- Carries an upright traction motor on top of a slewing ring; the wheel gearbox hangs below. All of it steers together.
- Datum: the ring's upper face and axis. The ring's bore is 90, and its inner ring has twelve holes for M8 on a 112 circle.
- Twelve M8 x 100 screws pass from above through this part, then through the ring and a gear (52 mm for these two), into the gearbox. They need at least 15 mm of thread there; the holes are 22 deep.
- Motor: flange face at +44, 190 across, with a spigot 130 x 3.5 and four M10 x 30 screws on a 165 circle through its 12 mm flange.
- The motor's pinion hub, 36 across, must pass through. Its gears need the motor in line with the ring.
- A fixed plate with a 152 bore reaches up to +17. Above it, a steering motor stands 100 from the axis.
- Load: 3.9 kN of braking at the floor, 336 below the datum.
- 200 a year.

Everything here is round and has to be concentric, so it is turned from a sawn slice of C45 in two set-ups, then drilled and tapped.

A short spigot, 89.96 across and 4 high, centres it in the ring. A 130.04 recess centres the motor. The body is 135 across and passes the fixed plate's bore with 8.5 mm to spare. It then widens to a 190 flange, whose underside at +24 clears the plate by 7 mm and whose rim clears the steering motor by 5 mm.

The recess is 13 deep, so that the M8 heads disappear under the motor: 3.5 mm of spigot and 8 mm of head leave 1.5 mm of air. That leaves 31 mm under the heads, so the screws reach 17 mm into the gearbox.

The flange is 20 thick and tapped right through for the M10 screws, which enter by 18. The 50 bore lets the pinion hub pass with 7 mm all round.

The model, in build123d:

```python
"""Motor adaptor. Origin on the slewing ring's upper face; IEC flange, spigot 130, M10 on 165."""

import math
from build123d import *

GEAR_Z = 284
GEAR_W = 25
GEAR_HUB = 2
SLEW_Z = GEAR_Z + GEAR_W + GEAR_HUB
SLEW_H = 25
SLEW_BORE = 90
SLEW_TOP = SLEW_Z + SLEW_H
INNER_PCD = 112
OUTER_PCD = 187
SLEW_SCREWS = 12
MOTOR_Z = 380
MOTOR_PCD = 165
MOTOR_SPIGOT = 130
RECESS = 13
X, Y, Z = Vector(1, 0, 0), Vector(0, 1, 0), Vector(0, 0, 1)
CUT = Mode.SUBTRACT


def at(x=0, y=0, z=0, way=Z):
    """A place for a piece whose own z points along way."""
    return Location(Plane((x, y, z), x_dir=X if abs(way.X) < 0.1 else Y, z_dir=way))


def circle_of(d, count, start=0):
    return [(d / 2 * math.cos(math.radians(start + 360 * k / count)), d / 2 * math.sin(math.radians(start + 360 * k / count))) for k in range(count)]


def corner(a, b, c, r):
    """Start, middle, end and centre of the arc that rounds the corner b."""
    p, q = (a - b).normalized(), (c - b).normalized()
    half, inward = math.acos(p.dot(q)) / 2, (p + q).normalized()
    centre = b + inward * (r / math.sin(half))
    return b + p * (r / math.tan(half)), centre - inward * r, b + q * (r / math.tan(half)), centre


def outline(*points, mode=Mode.ADD):
    """A closed outline; a third number rounds that corner."""
    spots = [Vector(p[0], p[1]) for p in points]
    turns = [corner(spots[k - 1], spots[k], spots[(k + 1) % len(spots)], p[2])[:3] if p[2:] else (spots[k],) for k, p in enumerate(points)]
    edges = []
    for here, ahead in zip(turns, turns[1:] + turns[:1]):
        if len(here) == 3:
            edges.append(Edge.make_three_point_arc(*here))
        if (ahead[0] - here[-1]).length > 1e-6:
            edges.append(Edge.make_line(here[-1], ahead[0]))
    add(Face(Wire(edges)), mode=mode)


def half_section(*points):
    """The half section of a round piece from (diameter, z); a third number chamfers that corner."""
    spots, corners = [Vector(p[0] / 2, p[1]) for p in points], []
    for k, p in enumerate(points):
        ends = [spots[k] + (spots[i % len(spots)] - spots[k]).normalized() * p[2] for i in (k - 1, k + 1)] if p[2:] else [spots[k]]
        corners += [(e.X, e.Y) for e in ends]
    outline(*corners)


def rod(d, start, way, length, mode=Mode.ADD):
    with Locations(at(*start, way)):
        Cylinder(d / 2, length, align=(Align.CENTER, Align.CENTER, Align.MIN), mode=mode)


def drill(d, starts, way, depth):
    for start in starts:
        rod(d, start, way, depth, CUT)


INNER_HOLES, OUTER_HOLES = (circle_of(d, SLEW_SCREWS, 180 / SLEW_SCREWS) for d in (INNER_PCD, OUTER_PCD))

top = MOTOR_Z - SLEW_TOP
with BuildPart() as adaptor:
    with BuildSketch(Plane.XZ):
        half_section((50, -4, 1), (SLEW_BORE - 0.04, -4, 1), (SLEW_BORE - 0.04, 0), (135, 0, 1), (135, top - 20), (190, top - 20, 1), (190, top, 1), (MOTOR_SPIGOT + 0.04, top, 1), (MOTOR_SPIGOT + 0.04, top - RECESS), (50, top - RECESS, 1))
    revolve(axis=Axis.Z)
    drill(9, [(x, y, 0) for x, y in INNER_HOLES], Z, top)
    drill(10, [(x, y, top) for x, y in circle_of(MOTOR_PCD, 4, 45)], -Z, 20)

result = adaptor.part
```
